Half of a toy robot's left boot, on the side toward the other foot.
- Datum: sole at the seam; y back, z up, x inward from the seam.
- Outer half: its edge at the seam runs (z: front/back y) 0: −26/15.8, 11: −23.1/15.4, 15.8: −14.1/15.2, 21.2: −10/15. That is the bare body: across the seam, toe and heel stand up to 0.9 mm proud of it and the instep up to 0.85, and the vamp is sunk by 0.35. Top edge at z 24 to 28.
- It brings pins, 1.6 × 2 mm, at y −21 and 9, z 4.6; an ankle pivot, 4.2 mm, at y 2.4, z 21, tip at x 4.8; and a boss at y −10.8, z 5.8, tip at x 0. Both take 2 mm screws from this side, heads 3.8 mm.
- Leg: a wheel, 20.4 mm across, on the pivot, hub face at x 3.7. An O-ring (4 bore, 1.5 cord) beside it needs 0.4 mm squeeze. The leg's 7.3 mm shank must stop at 32° forward and 52° back.
- The other boot mirrors this one about an upright plane through x 14.4 at y 0. Each boot is toed out by 3° from that plane, so the heels stand nearer to it.
- Load: 90 N pull on the boot.
- 200,000 a year.

Screw heads are least seen between the feet, so this half takes both of them, in wells 5.2 mm wide. It is an ABS moulding with 1 mm sides and a closed sole of 1.1 mm. At 12.4 mm from the seam to its side, plus low relief, it stays clear of the other boot.

The ankle's well does three jobs. Its inner end, 7.2 mm across, stands at x 4.8. There it seats the pivot's tip, so the screw can be driven home. It also backs the O-ring across a gap of 4.8 − 3.7 = 1.1 mm, which squeezes the 1.5 mm cord by the 0.4 asked. And its 1.2 mm floor carries the screw's head. The front well ends at the seam, against the other half's boss.

The wheel turns in a round room, 20.9 mm across and 3.9 mm deep from the seam. Above it a slot lets the shank swing, and its ends are the two stops. Two posts with 1.8 mm holes take the pins and line up the edges.

The part in CadQuery (millimetres):

```python
"""Left boot inner. It is built toward +x and mirrored at the end, so the result lies at negative x: the brief's x, inward, is -x here."""

import math
import cadquery as cq

WALL, THIN_WALL = 1.1, 1.0
DRAFT = 0.7
WELL_DRAFT = 1
SNUG = 0.2
CORD = 1.5
ANKLE_SQUEEZE = 0.4
ANKLE_GAP = CORD - ANKLE_SQUEEZE
CLEAR_D = 2.2
WELL_WALL = 1.0
WELL_FLOOR = 1.2
PIN_D, PIN_L, PIN_POST_D = 1.6, 2, 3.7  # locating pins between half shells
HIP_Z = 45.4
LEG_L = 24.5
LEG_LEAN = 5
ANKLE_Y = 2.4  # in the boot
ANKLE_Z = HIP_Z - LEG_L * math.cos(math.radians(LEG_LEAN))
ANKLE_FORWARD = 32
ANKLE_BACK = 52
LEG_COLLAR_D = 7.4
WHEEL_R = 10.2
WHEEL_W = 7.4
BOOT_TAPER = 0.0014  # of its length, for each millimetre from the seam: the draft
BOOT = tuple((*row, BOOT_TAPER) for row in (
    (-3, 12.4, 25.9, 15.9, 4, 3.8), (0, 12.4, 26, 15.8, 4, 3.8), (3, 12.4, 26.1, 15.7, 4, 3.8), (6, 12.3, 26, 15.6, 4, 3.8), (8.7, 12.1, 25.1, 15.5, 4, 3.8),
    (11, 11.9, 23.1, 15.4, 4, 3.8), (12.6, 11.7, 20.3, 15.3, 4, 3.8), (14, 11.5, 17.2, 15.3, 4, 3.8), (15.8, 11.4, 14.1, 15.2, 4, 3.8), (18.2, 11.1, 11.4, 15.1, 4, 3.8),
    (21.2, 10.8, 10, 15, 4, 3.8), (24.4, 10.3, 8.8, 14.9, 3.8, 3.8), (27.5, 9.4, 7.1, 14.8, 3.6, 3.6), (30.5, 8.2, 5, 14.7, 3.4, 3.4)))
BOOT_SIDE = ((-32, 0, 0), (20, 0, 0), (20, 24.4, 0), (2, 24.2, 5), (-3.5, 27.7, 1.5), (-6.6, 27.7, 1.2), (-10, 25.4, 0), (-32, 25.4, 0))  # sole and top edge
DOME_R, DOME_X, BOOT_WELL_D = 11.1, 7.7, 5.4
BOOT_SCREWS = ((ANKLE_Y, ANKLE_Z), (-10.8, 5.8))  # y, z: the upper screw closes the ankle's pivot
BOOT_PINS = ((-21, 4.6), (9, 4.6))
INSTEP = ((-2.5, 18.9, 0), (4.5, 18.9, 0), (8.5, 19, 0.9), (8.2, 25.3, 1.4), (4.5, 25.5, 0), (-2.5, 25.5, 0))
VAMP = ((-18.4, 11.4, 0.6), (-16.4, 11, 0.8), (-10.2, 14, 0.8), (-12, 17.2, 0.5), (-13, 21, 0), (-18.2, 21, 0))
TOE_STEPS = ((8.2, -9.6, 4.2, 0, 0.3), (6.3, -6, 3.4, 0.3, 0.55), (4.7, -4.5, 2.4, 0.55, 0.9))  # half width, from and to up the toe, from height, to height
FAN, FAN_R, FAN_BLADES = (-7.2, 7.5), 7, 7
FAN_BLADE = ((1.2, -0.5, 0), (3.5, -0.8, 2), (5.2, 1.2, 0), (4.9, 1.7, 0), (2.8, 0.6, 2), (1.3, 0.3, 0))
FLAME = ((-3, 13.6, 0.8), (3, 12.7, 9), (10, 16.6, 0), (10.4, 16.1, 0), (6.2, 13.3, 9), (3.6, 11.7, 0.8), (6.6, 11.2, 9), (11.4, 14.7, 0), (11.8, 14.2, 0), (8, 9.9, 9),
         (2.2, 10, 1), (2.5, 8.3, 1), (6.6, 8.2, 9), (10.8, 10.9, 0), (11.2, 10.4, 0), (7.4, 6.2, 9), (1.6, 6.4, 1), (2, 4.7, 1), (5.6, 4.5, 9), (9.2, 6.1, 0), (9.5, 5.5, 0),
         (5.2, 3.2, 9), (-0.6, 2.5, 0.4), (1.4, 8.6, 9))
HEEL = ((9.2, 0.5, 0), (19, 0.5, 0), (19, 12.5, 0), (12.2, 11.6, 2), (9.8, 6, 9))
BOOT_RELIEF, HEEL_PROUD, VAMP_SUNK = 0.55, 0.9, 0.35


def ring(z, half, front, back, n_front, n_back, taper=0.0, count=36):
    """Points round one level section: a superellipse that is widest at y = 0."""
    points = []
    for k in range(count):
        u, v = -math.sin(math.tau * (k + 0.5) / count), math.cos(math.tau * (k + 0.5) / count)
        n, depth = (n_back, back) if v > 0 else (n_front, front)
        r = (abs(u) ** n + abs(v) ** n) ** (-1 / n)
        points.append(cq.Vector(half * r * u, depth * r * v * (1 - taper * half * r * u), z))
    return points


def skin(rows, grow=0.0):
    """The smooth body through the rows, grown outward square to its surface."""
    rings, grown = [ring(*row) for row in rows], []
    for i, points in enumerate(rings):
        below, above = rings[max(i - 1, 0)], rings[min(i + 1, len(rings) - 1)]
        normals = []
        for k, p in enumerate(points):
            if 0 < i < len(rings) - 1:
                up = (above[k] - p).normalized() + (p - below[k]).normalized()
            else:
                up = above[k] - below[k]
            normals.append((points[(k + 1) % len(points)] - points[k - 1]).cross(up).normalized())
        if i in (0, len(rings) - 1):
            lift = sum(n.z for n in normals) / len(normals)
            normals = [cq.Vector(n.x, n.y, lift) for n in normals]
        grown.append(cq.Edge.makeSpline([p + n * grow for p, n in zip(points, normals)], periodic=True, parameters=list(range(len(points) + 1))))
    return cq.Solid.makeLoft([cq.Wire.assembleEdges([edge]) for edge in grown])


boot_skins = {}


def boot_skin(grow=0.0):
    """The boot's body; each size is made once and shared."""
    if grow not in boot_skins:
        boot_skins[grow] = skin(BOOT, grow)
    return boot_skins[grow]


def turned(u, v, angle):
    """A flat vector turned by an angle in degrees."""
    c, s = math.cos(math.radians(angle)), math.sin(math.radians(angle))
    return cq.Vector(u * c - v * s, u * s + v * c, 0)


def outline_edges(corners, grow=0.0):
    """The edges of a closed outline with rounded corners, grown outward."""
    points = [cq.Vector(u, v, 0) for u, v, _ in corners]
    sides = [b - a for a, b in zip(points, points[1:] + points[:1])]
    turn = math.copysign(1, sum(p.cross(s).z for p, s in zip(points, sides)))
    out = [cq.Vector(s.y, -s.x, 0).normalized() * turn for s in sides]
    points = [p + (out[k - 1] + out[k]) * (grow / max(1 + out[k - 1].dot(out[k]), 0.5)) for k, p in enumerate(points)]
    edges = []
    for k, (_, _, r) in enumerate(corners):
        after = (k + 1) % len(points)
        back, on, end = min(r / sides[k - 1].Length, 0.5), min(r / sides[k].Length, 0.5), 1 - min(corners[after][2] / sides[k].Length, 0.5)
        step = points[after] - points[k]
        if r:
            edges.append((points[k] + (points[k - 1] - points[k]) * back, points[k], points[k] + step * on))
        if end - on > 1e-6:
            edges.append((points[k] + step * on, points[k] + step * end))
    return edges


def wire_of(edges):
    return cq.Wire.assembleEdges([cq.Edge.makeBezier(list(edge)) if len(edge) == 3 else cq.Edge.makeLine(*edge) for edge in edges])


def outline(corners, grow=0.0):
    return wire_of(outline_edges(corners, grow))


def depth_to(body, plane, at):
    """How far the body's surface lies in front of a point of the plane; 0 beside the body."""
    foot = plane.toWorldCoords(at)
    inside = cq.Edge.makeLine(foot, foot + plane.zDir * 80).intersect(body)
    return max([0, *((v.Center() - foot).dot(plane.zDir) for v in inside.Vertices())])


def bevelled(body, corners, plane, low, high, foot=0.0, top=0.0, start=-1.0):
    """A punch through the body whose sides slope between two heights over its surface, from the outline grown by foot to that grown by top."""
    rings, under = [], None
    for level, grow in ((low - 0.15, foot), (high + 0.1, top)):
        surface = body(round(level, 2))
        edges = [(e[0], e[1] if len(e) == 3 else (e[0] + e[1]) * 0.5, e[-1]) for e in outline_edges(corners, grow)]
        depths = [depth_to(surface, plane, p) for a, b, c in edges for p in (a, (a + b * 2 + c) * 0.25)]
        ends, middles = depths[::2], depths[1::2]
        lifts = [(ends[k], 2 * middle - (ends[k] + ends[(k + 1) % len(ends)]) / 2, ends[(k + 1) % len(ends)]) for k, middle in enumerate(middles)]
        under = [[max(d, floor + 0.2) for d, floor in zip(lift, under[k] if under else [start] * 3)] for k, lift in enumerate(lifts)]
        rings.append([[cq.Vector(p.x, p.y, d) for p, d in zip(edge, lift)] for edge, lift in zip(edges, under)])

    def level_ring(edges, d):
        return [[cq.Vector(p.x, p.y, d) for p in edge] for edge in edges]

    sections = (level_ring(rings[0], start), *rings, level_ring(rings[1], 45))
    return cq.Solid.makeLoft([wire_of(edges) for edges in sections], True).moved(cq.Location(plane))


def patch(body, corners, plane, start, grow=0.0):
    """The part of a body that lies round an outline."""
    us, vs, _ = zip(*corners)
    margin = 2 * max(grow, 0) + 0.7
    room = slab((min(us) - margin, max(us) + margin), (min(vs) - margin, max(vs) + margin), (start - 0.7, 60))
    return body.intersect(room.moved(cq.Location(plane)))


def relief(body, corners, plane, high, low=0.0, inset=0.0, start=-1.0, slope=0.75):
    """A field that stands proud of the body, with sloping edges."""
    foot = inset + (high - low + 0.25) * slope
    return patch(body(high), corners, plane, start, foot).intersect(bevelled(body, corners, plane, low, high, foot, inset, start))


def octagon(at, r):
    """Corners that round to a circle."""
    return tuple((at[0] + r / math.cos(math.pi / 8) * math.cos(k * math.pi / 4), at[1] + r / math.cos(math.pi / 8) * math.sin(k * math.pi / 4), r) for k in range(8))


def prism(corners, plane, start, end, grow=0.0, draft=0.0):
    """An outline drawn from start to end along the plane's normal; with draft it narrows toward the end."""
    place = cq.Location(plane)
    near = outline(corners, grow).moved(place * cq.Location((0, 0, start)))
    if not draft:
        return cq.Solid.extrudeLinear(cq.Face.makeFromWires(near), plane.zDir * (end - start))
    far = outline(corners, grow - abs(end - start) * math.tan(math.radians(draft))).moved(place * cq.Location((0, 0, end)))
    return cq.Solid.makeLoft([near, far], True)


def post(plane, at, d, start, end, draft=0.0):
    """A round post or hole, d across at start; with draft it narrows toward the end."""
    base, along, length = plane.toWorldCoords((*at, start)), plane.zDir * (end - start), abs(end - start)
    if not draft:
        return cq.Solid.makeCylinder(d / 2, length, base, along)
    return cq.Solid.makeCone(d / 2, d / 2 - length * math.tan(math.radians(draft)), length, base, along)


def ball(at, d, poles=(0, 1, 0)):
    return cq.Solid.makeSphere(d / 2, cq.Vector(*at), cq.Vector(*poles), -90, 90, 360)


def slab(x=(-90, 90), y=(-90, 90), z=(-90, 190)):
    """The room between limits."""
    (x0, x1), (y0, y1), (z0, z1) = sorted(x), sorted(y), sorted(z)
    return cq.Solid.makeBox(x1 - x0, y1 - y0, z1 - z0, cq.Vector(x0, y0, z0))


def group(shapes):
    """Several tools on one workplane."""
    return cq.Workplane().newObject(list(shapes))


def well(plane, at, floor, end, grow, d):
    """The well that a screw's head lies in; grown, it is the wall round it."""
    return post(plane, at, d + 2 * grow, floor - math.copysign(grow * WELL_FLOOR / WELL_WALL, end - floor), end, -WELL_DRAFT)


FACING = cq.Plane.named("XZ")  # u is x, v is z, depth is toward the front
SIDEWAYS = cq.Plane.named("YZ")  # u is y, v is z, depth is x


def boot_side(grow=0.0):
    """Sole and top edge, both with draft toward the side."""
    return prism(BOOT_SIDE, SIDEWAYS, 0, 20, grow, 0.6)


def boot_dome(grow=0.0):
    return ball((0, ANKLE_Y, ANKLE_Z), 2 * (DOME_R + grow), (1, 0, 0)).intersect(slab(x=(0, DOME_X + grow), z=(ANKLE_Z + 2.4 + grow, 40)))


def ankle_slot():
    """The wheel's room. Where leg_way ends in front and behind, the leg's collar stops."""
    return post(SIDEWAYS, (ANKLE_Y, ANKLE_Z), 2 * WHEEL_R + 0.5, 0, WHEEL_W / 2 + SNUG, DRAFT)


def leg_way():
    hinge, edge = cq.Vector(ANKLE_Y, ANKLE_Z, 0), LEG_COLLAR_D / 2 - 0.03
    ends = [hinge + turned(side * edge, r, turn) for side, turn, radii in ((-1, ANKLE_FORWARD, (6, 25)), (1, -ANKLE_BACK, (25, 6))) for r in radii]
    return prism([(p.x, p.y, 0.1) for p in ends], SIDEWAYS, 0, WHEEL_W / 2 + SNUG)


def boot_half():
    """The shell on the +x side of the seam, which all four halves share."""
    toe = cq.Plane((0, -12, 0), (1, 0, 0), (0, -1, 1))
    shell = cq.Workplane(obj=boot_skin(0).intersect(slab(x=(-3.5, 90))))
    shell = shell.cut(group([prism(VAMP, SIDEWAYS, -1, 15, draft=-2).cut(boot_skin(-VAMP_SUNK))]))
    for half, v0, v1, low, high in TOE_STEPS:
        step = ((-2, v0, 0), (half, v0, 0.5), (half, (v0 + v1) / 2, 0), (half, v1, 0.5), (-2, v1, 0))
        shell = shell.union(group([relief(boot_skin, step, toe, high, low, start=3, slope=0.6)]))
    shell = (
        shell.union(group([relief(boot_skin, INSTEP, FACING, BOOT_RELIEF, start=3)]))
        .union(group([relief(boot_skin, INSTEP, FACING, BOOT_RELIEF + 0.3, BOOT_RELIEF, -1.2, 3.5)]))
        .union(group([relief(boot_skin, HEEL, SIDEWAYS, HEEL_PROUD)]))
    )
    # Flames and fan wheel
    shell = shell.union(group([relief(boot_skin, FLAME, SIDEWAYS, BOOT_RELIEF, start=2, slope=0.4)]))
    rim = bevelled(boot_skin, octagon(FAN, FAN_R), SIDEWAYS, 0, BOOT_RELIEF, 0.2, -0.3, 7).cut(
        bevelled(boot_skin, octagon(FAN, FAN_R - 1), SIDEWAYS, 0, BOOT_RELIEF, -0.4, 0.1, 6))
    shell = shell.union(group([patch(boot_skin(BOOT_RELIEF), octagon(FAN, FAN_R), SIDEWAYS, 7).intersect(rim)]))
    blades = []
    for k in range(FAN_BLADES):
        corners = [(cq.Vector(*FAN) + turned(u, v, 360 * k / FAN_BLADES), r) for u, v, r in FAN_BLADE]
        blades.append([(p.x, p.y, r) for p, r in corners])
    shell = shell.union(group(relief(boot_skin, blade, SIDEWAYS, BOOT_RELIEF, start=9, slope=0.35) for blade in blades))
    shell = shell.union(group([ball((depth_to(boot_skin(0), SIDEWAYS, FAN) - 0.9, *FAN), 4.4)]))
    shell = shell.intersect(group([boot_side()])).union(group([boot_dome()]))
    behind_vamp = prism(VAMP, SIDEWAYS, -1, 15, 0.6, -2).cut(boot_skin(-THIN_WALL - VAMP_SUNK))
    room = boot_skin(-THIN_WALL).intersect(boot_side(-WALL)).cut(behind_vamp)
    return (
        shell.cut(group([room, boot_dome(-WALL)]))
        .cut(group([ankle_slot()]))
        .cut(group([leg_way()]))
    )


def boot_posts(d):
    """The posts of the locating pins and their holes."""
    return [boot_skin(-WALL / 2).intersect(post(SIDEWAYS, at, d, 0, 15, -DRAFT)) for at in BOOT_PINS]


def boot_wells(grow=0.0):
    return [well(SIDEWAYS, at, floor + WELL_FLOOR, 16, grow, BOOT_WELL_D - 0.2) for at, floor in zip(BOOT_SCREWS, (WHEEL_W / 2 + ANKLE_GAP, 0))]


def make_right_boot_inner():
    inside = boot_skin(-WALL / 3).intersect(boot_side(-WALL / 3))
    pin_holes = [post(SIDEWAYS, at, PIN_D + SNUG, -1, PIN_L + 0.6) for at in BOOT_PINS]
    return (
        boot_half()
        .union(group(boot_posts(PIN_POST_D)))
        .union(group(inside.intersect(wall) for wall in boot_wells(WELL_WALL)))
        .cut(group([*boot_wells(), *pin_holes]))
        .cut(group(post(SIDEWAYS, at, CLEAR_D, -1, 7) for at in BOOT_SCREWS))
    )


part = make_right_boot_inner()

result = part.mirror("YZ")
```
